This part screws on a sauce pump's barrel by hand, clamps the lid through a washer, guides the plunger and ends its stroke both ways. From the washer's top face, the barrel's neck rises 11.8 mm, 28.2 mm or more inside, with a right-hand thread of 32.8 mm outside and 31.3 mm root, pitch 3 mm, starting at 2.5 mm; the 20 mm stem slides on the axis, and its 22 mm piston must stop 6.9 mm below. The head's neck, with a right-hand thread 24.4 mm outside and 22.4 mm at the root, pitch 2.4 mm, starting 3.7 mm above its foot, must land thread on thread with its foot at 8.5 mm under 100 N, or lock one turn lower for shipping, while a dry release drives the piston up with an estimated 900 N; 50,000 a year, washed daily.

Four jobs go into one polypropylene moulding, 36.8 mm across the body and 14.5 mm high above the washer.

The skirt's thread is 0.75 mm deep in a 33.2 mm bore, or 4.5% on the diameter, so it strips off the core without an unscrewing tool. Sixty shallow flutes and six short ribs give a wet hand its grip.

A well 8.4 mm deep takes the head's neck. Its thread is three arcs of 90° that overlap the head's thread by 0.8 mm. A window under each arc lets the core form the underside, and drains the well. The windows begin 11.2 mm from the axis, and the guide just below them is 22.3 mm outside, or 11.15 mm in radius, so the core draws straight out. At 22.6 mm a ledge of 0.1 mm would catch it.

The guide is a sleeve of 20.3 mm bore, 13 mm long, whose foot stops the piston. It hangs on the three webs between the windows, each 4 mm thick and about 4.8 mm wide. Polypropylene yields in shear at about 0.58 × 33 = 19 MPa. A dry release would shear webs of 3 mm at 900 / (3 × 3 × 4.8) = 21 MPa, so they would be some 9% too weak. At 4 mm the stress is 900 / (3 × 4 × 4.8) = 16 MPa. That is still close, so first samples must be let go dry.

The model, in FreeCAD:

```python
"""Collar. Screws on the barrel and clamps the lid; its sleeve guides the stem and stops the piston."""

import FreeCAD as App
import Part
from FreeCAD import Vector
from math import radians, tan


def slope(length, angle):
    return length * tan(radians(angle))


DRAFT = 1
CORE_DRAFT = 0.6
ROOT_R = 0.5
RIBS, RIB_W, RIB_START, PUMP_TURN = 6, 2, 15, -10
RIB_R = 0.6
COLLAR_D, COLLAR_H, COLLAR_EDGE_R, WELL_D = 36.8, 14.5, 1, 24.8
FLUTES, FLUTE_D, FLUTE_DEPTH, COLLAR_RIB_H = 60, 4, 0.15, 7.5
COLLAR_WALL, GUIDE_D, GUIDE_OUTER_D, GUIDE_H = 1.5, 20.3, 22.3, 13  # the guide's outside clears the windows' core
WEB_T = 4  # the well's floor between its windows, which carries the guide and so the upper stop
FLANK, STOP_FLANK, CREST, CREST_DRAFT = 30, 10, 0.7, 3  # the lock's flanks that end the stroke are nearly flat
LOCK_D = 24.4
LOCK_PITCH = 2.4
LOCK_DEPTH = 1
LOCK_START = 3.7
ARCS, THREAD_ARC, WINDOW_W = 3, 90, 1.4  # the well's one turn of thread, and the windows under it
LOCK_LAP = 355  # of thread on thread as drawn; it runs out only with the spout over the lid, where nothing is served
THREAD_PLAY = 0.4
THREAD_D = 32.8
THREAD_PITCH = 3
THREAD_DEPTH = 0.75
THREAD_START = 1.5
COLLAR_TURNS = 3
STEM_FREE = 80.5
STROKE = 86.5  # 36 ml a press
WELL_H = STROKE + LOCK_PITCH - STEM_FREE

ORIGIN, Z = Vector(0, 0, 0), Vector(0, 0, 1)


def outline(points):
    """A closed wire through (x, z) points in the XZ plane."""
    corners = [Vector(x, 0, z) for x, z in points]
    return Part.makePolygon(corners + corners[:1])


def circles(shape, height):
    """The shape's circular edges that are centred at this height."""
    return [edge for edge in shape.Edges
            if isinstance(edge.Curve, Part.Circle) and abs(edge.Curve.Center.z - height) < 0.01]


def thread(crest_d, root_d, pitch, start, turns, draft=0, under=FLANK, over=FLANK):
    """A right-hand ridge that starts on +X at height start; it points inward if crest_d < root_d."""
    foot = root_d / 2 + (root_d - crest_d) / 6
    depth, lean = abs(crest_d / 2 - foot), slope(CREST / 2, draft)
    low, high = start - CREST / 2, start + CREST / 2
    path = Part.makeHelix(pitch, pitch * turns, root_d / 2)
    path.translate(Vector(0, 0, start))
    section = outline([(foot, low - slope(depth, under)), (crest_d / 2 - lean, low),
                       (crest_d / 2 + lean, high), (foot, high + slope(depth, over))])
    return path.makePipeShell([section], True, True)


def flank_to_flank(depth, play, flank):
    """How far apart two ridges lie along the axis when their flanks bear."""
    return CREST + slope(depth - play / 2, flank)


def lock_arcs():
    """The middle of each arc of the well's thread, as (angle, height); at the end of the stroke the head's thread lands on them."""
    landing = COLLAR_H + STEM_FREE + LOCK_START - STROKE - flank_to_flank(LOCK_DEPTH, WELL_D - LOCK_D, STOP_FLANK)
    angles = [LOCK_LAP - THREAD_ARC / 2 - i * 360 / ARCS for i in range(ARCS)]
    return [(angle - PUMP_TURN, landing + LOCK_PITCH * angle / 360) for angle in angles]


def well_windows():
    """Under each arc the well's floor is open, so the arc is no undercut and the well drains"""
    foot = COLLAR_H - WELL_H - WEB_T
    middle = (WELL_D - LOCK_DEPTH) / 2
    windows = []
    for angle, top in lock_arcs():
        wide = WINDOW_W / 2
        narrow = wide - slope(top - foot, DRAFT)
        section = outline([(middle - wide, foot), (middle + wide, foot),
                           (middle + narrow, top), (middle - narrow, top)])
        band = Part.Face(section).revolve(ORIGIN, Z, THREAD_ARC)
        # round ends
        end = Part.makeCone(wide, narrow, top - foot, Vector(middle, 0, foot), Z, 180)
        first = end.rotated(Vector(middle, 0, 0), Z, 180)
        last = end.rotated(ORIGIN, Z, THREAD_ARC)
        window = band.multiFuse([first, last]).removeSplitter()
        windows.append(window.rotated(ORIGIN, Z, angle - THREAD_ARC / 2))
    return windows


ceiling, floor = COLLAR_H - COLLAR_WALL, COLLAR_H - WELL_H
bore, sleeve, guide = (THREAD_D + THREAD_PLAY) / 2, WELL_D / 2 + COLLAR_WALL, GUIDE_D / 2
well_lean, bore_lean, guide_lean = slope(WELL_H / 2, DRAFT), slope(ceiling / 2, DRAFT), slope(GUIDE_H, CORE_DRAFT)
turns = THREAD_ARC / 360

flute = Part.makeCylinder(FLUTE_D / 2, 3 * COLLAR_H, Vector(0, 0, -3 * COLLAR_H / 2))
flute.rotate(ORIGIN, Vector(0, 1, 0), -CORE_DRAFT)
flute.translate(Vector(COLLAR_D / 2 + FLUTE_D / 2 - FLUTE_DEPTH, 0, 0))
flutes = [flute.rotated(ORIGIN, Z, i * 360 / FLUTES) for i in range(FLUTES)]

rib = Part.makeCone(RIB_W / 2 + slope(COLLAR_RIB_H, DRAFT), RIB_W / 2, COLLAR_RIB_H)
rib = rib.makeFillet(RIB_R, circles(rib, COLLAR_RIB_H))
rib.rotate(ORIGIN, Z, 180)  # turns the seam into the wall
rib.translate(Vector(COLLAR_D / 2 - FLUTE_DEPTH, 0, 0))
ribs = [rib.rotated(ORIGIN, Z, RIB_START + i * 360 / RIBS) for i in range(RIBS)]

section = outline([(COLLAR_D / 2, 0), (COLLAR_D / 2 - slope(COLLAR_H, CORE_DRAFT), COLLAR_H),
                   (WELL_D / 2 + well_lean, COLLAR_H), (WELL_D / 2 - well_lean, floor),
                   (guide, floor), (guide + guide_lean, floor - GUIDE_H),
                   (GUIDE_OUTER_D / 2 - guide_lean, floor - GUIDE_H), (GUIDE_OUTER_D / 2, floor - WEB_T),
                   (sleeve - well_lean, floor - WEB_T), (sleeve + well_lean, ceiling),
                   (bore - bore_lean, ceiling), (bore + bore_lean, 0)])
collar = Part.Face(section).revolve(ORIGIN, Z, 360)
rim = max(circles(collar, COLLAR_H), key=lambda edge: edge.Curve.Radius)
collar = collar.makeFillet(COLLAR_EDGE_R, [rim])
collar = collar.makeFillet(ROOT_R, circles(collar, ceiling))
collar = collar.cut(flutes).multiFuse(ribs).removeSplitter()
# shallow thread that strips off the core
collar = collar.fuse(
    thread(2 * (bore - THREAD_DEPTH), 2 * bore, THREAD_PITCH, THREAD_START, COLLAR_TURNS, -CREST_DRAFT)
)
# lock-down thread in the well
collar = collar.cut(well_windows())
for angle, height in lock_arcs():
    arc = thread(WELL_D - 2 * LOCK_DEPTH, WELL_D, LOCK_PITCH, height - LOCK_PITCH * turns / 2, turns, over=STOP_FLANK)
    collar = collar.fuse(arc.rotated(ORIGIN, Z, angle - THREAD_ARC / 2))

result = collar.removeSplitter()
Part.show(result)
```
